A model crawler needs a cover over its right rear wheel that keeps mud off the frame and survives a roll-over. 5,000 a year.

Coordinates in mm: x behind the front axle, y right of the middle, z above ground.

- Frame: outer face at y = 39; M3 screws at (x, z) = (255, 104.2), (329, 109) and (369, 109).
- Wheel: axle at x = 313, z = 55; tyre 110 in diameter and 41 wide, centred on y = 99.5. It rises by up to 23.
- Shock tower: from x = 269 to 325, on the frame's face and up to z = 151.5. The shock stands beside it, out to y = 59.3.
- Battery tray: its corner reaches x = 243, y = 70, z = 116.
- In a roll-over the 3.7 kg truck can land on the outer edge.
- It should be removable with the shock in place.

A roll-over will bend whatever sticks out here, so the cover should yield and spring back. I choose PP, 1.8 mm thick, over a stiffer filled plastic that would crack. The curved shape with its fixing wall comes from one mould.

The raised tyre's top reaches z = 133. The arch's top lies at 148 and its underside at about 146, and past y = 82 it slopes down to the outer edge at y = 92. The tyre stays clear there too.

The tower and shock stand in the middle of the inner side. A notch from x = 268 to 325.5, out to y = 60, passes both and lets the fender slide off sideways. A short skirt lines the notch's front corner.

The inner wall is therefore in two pieces, ahead of the notch and behind it. It is about 2 mm thick, lies on the frame and takes one screw in front and two behind. A cut-out at the front clears the battery tray.

Right above the tyre the arch is unbroken. Nothing is fixed there, and even a slot of 16 by 5 would let mud through.

CAD program (CadQuery, mm):

```python
"""Rear fender right."""

import cadquery as cq

WALL = 2
CLEAR = 3.2
RAIL_Y = 39
RAIL_HIGH, RAIL_LOW = 109, 81
RAIL_LINE = [(-68, RAIL_HIGH), (46, RAIL_HIGH), (99, RAIL_LOW), (212, RAIL_LOW), (264, RAIL_HIGH), (377, RAIL_HIGH)]
FENDER_TOP, FENDER_T, FENDER_CREASE, FENDER_EDGE, FENDER_NOTCH_Y, FENDER_SILL = 148, 1.8, 82, 92, 60, 126.5
FENDER_SCREWS = (255, 329, 369)
FENDER_ARCH = [(215, 100), (246, 109, 6), (272, FENDER_TOP, 26), (358, FENDER_TOP, 18), (373, 131, 20), (376, 80), (215, 80)]
FENDER_NOTCH = (268, 325.5)
FENDER_PANEL = [(336, 109), (362, 109), (362, 117), (336, 117)]
SKIRT_L = 12


def rail_z(x):
    """Height of the rail's middle line."""
    (x0, z0), (x1, z1) = next(pair for pair in zip(RAIL_LINE, RAIL_LINE[1:]) if x <= pair[1][0])
    return z0 + (z1 - z0) * (x - x0) / (x1 - x0)


def outline(*points):
    """A polygon; a point's third value rounds its corner."""
    sketch = cq.Sketch().polygon([p[:2] for p in (*points, points[0])])
    for p in points:
        if len(p) > 2:
            corner = cq.selectors.NearestToPointSelector((p[0], p[1], 0))
            sketch = sketch.vertices(corner).fillet(p[2]).reset()
    return sketch


# the arch: the fender's top seen from the side
arch = outline(*FENDER_ARCH)
inside = outline(*FENDER_ARCH).wires().offset(-FENDER_T, mode="i").reset()
arch_solid = cq.Workplane("XZ").placeSketch(arch).extrude(-100)
top = cq.Workplane("XY", origin=(0, 0, FENDER_TOP))

# inner wall, on both sides of the notch
wall = (
    cq.Workplane("XZ")
    .polyline([(247.5, 97), (256, 98), (267.2, 104), (267.8, 150), (246.5, 150)]).close()
    .polyline([(326.3, 103), (373.6, 103), (374.4, 150), (325.7, 150)]).close()
    .extrude(-100)
)
y0, y1 = RAIL_Y - 0.3, RAIL_Y + WALL + 0.35
panel = (
    top.moveTo(150, (y0 + y1) / 2)
    .rect(500, y1 - y0)
    .extrude(RAIL_HIGH - 12 - FENDER_TOP, taper=0.5)
    .intersect(wall)
    .intersect(arch_solid)
)

# a skirt lines the notch's front
x, y = FENDER_NOTCH[0] - 0.05, FENDER_NOTCH_Y + 0.05
plan = outline(
    (x, RAIL_Y + 1),
    (x, y, 4),
    (x + SKIRT_L, y),
    (x + SKIRT_L, y + FENDER_T),
    (x - FENDER_T, y + FENDER_T, 4 + FENDER_T),
    (x - FENDER_T, RAIL_Y + 1),
)
skirt = (
    top.placeSketch(plan)
    .extrude(128 - FENDER_TOP, taper=0.5)
    .intersect(arch_solid.translate((0, 0, -0.5)))
)

# shell, sloping in beyond the crease
crease = cq.Workplane("XZ", origin=(0, FENDER_CREASE, 0))
slope = FENDER_EDGE - FENDER_CREASE
shell = (
    cq.Workplane("XZ", origin=(0, RAIL_Y + 1, 0))
    .placeSketch(arch)
    .extrude(RAIL_Y + 1 - FENDER_CREASE)
    .union(crease.placeSketch(arch).extrude(-slope, taper=20))
    .cut(crease.placeSketch(inside).extrude(FENDER_CREASE - RAIL_Y))
    .cut(crease.placeSketch(inside).extrude(-slope, taper=20))
)

# what is left of the arch
keep = (
    cq.Workplane("XZ")
    .polyline([(228, 95), (300, 95), (360, 113.5), (380, 113.5), (380, 160), (228, 160)])
    .close()
    .extrude(-100)
)
edge = (
    top.moveTo(150, FENDER_EDGE / 2)
    .rect(500, FENDER_EDGE)
    .extrude(RAIL_LOW - FENDER_TOP, taper=0.5)
)

# between these x, tower and shock pass
notch = top.placeSketch(
    outline(
        (FENDER_NOTCH[0], RAIL_Y - 9),
        (FENDER_NOTCH[1], RAIL_Y - 9),
        (FENDER_NOTCH[1], FENDER_NOTCH_Y, 4),
        (FENDER_NOTCH[0], FENDER_NOTCH_Y, 4),
    )
).extrude(FENDER_SILL - FENDER_TOP, taper=0.5)

screws = (
    cq.Workplane("XZ", origin=(0, RAIL_Y - 1, 0))
    .pushPoints([(sx, rail_z(sx)) for sx in FENDER_SCREWS])
    .circle(CLEAR / 2)
    .extrude(-4)
)

# room for the battery tray
tray = cq.Workplane("XY", origin=(220, RAIL_Y - 1, 90)).box(26, 73 - RAIL_Y, 30, centered=False)

# Sunk in the inner wall, between its screws.
fender_panel = (
    cq.Workplane("XZ", origin=(0, RAIL_Y + WALL - 0.5, 0))
    .polyline(FENDER_PANEL)
    .close()
    .extrude(-1.5)
    .edges("|Y")
    .fillet(1)
)

result = (
    shell.intersect(keep)
    .intersect(edge)
    .cut(notch)
    .union(panel)
    .union(skirt)
    .cut(screws)
    .cut(tray)
    .cut(fender_panel)
)
```
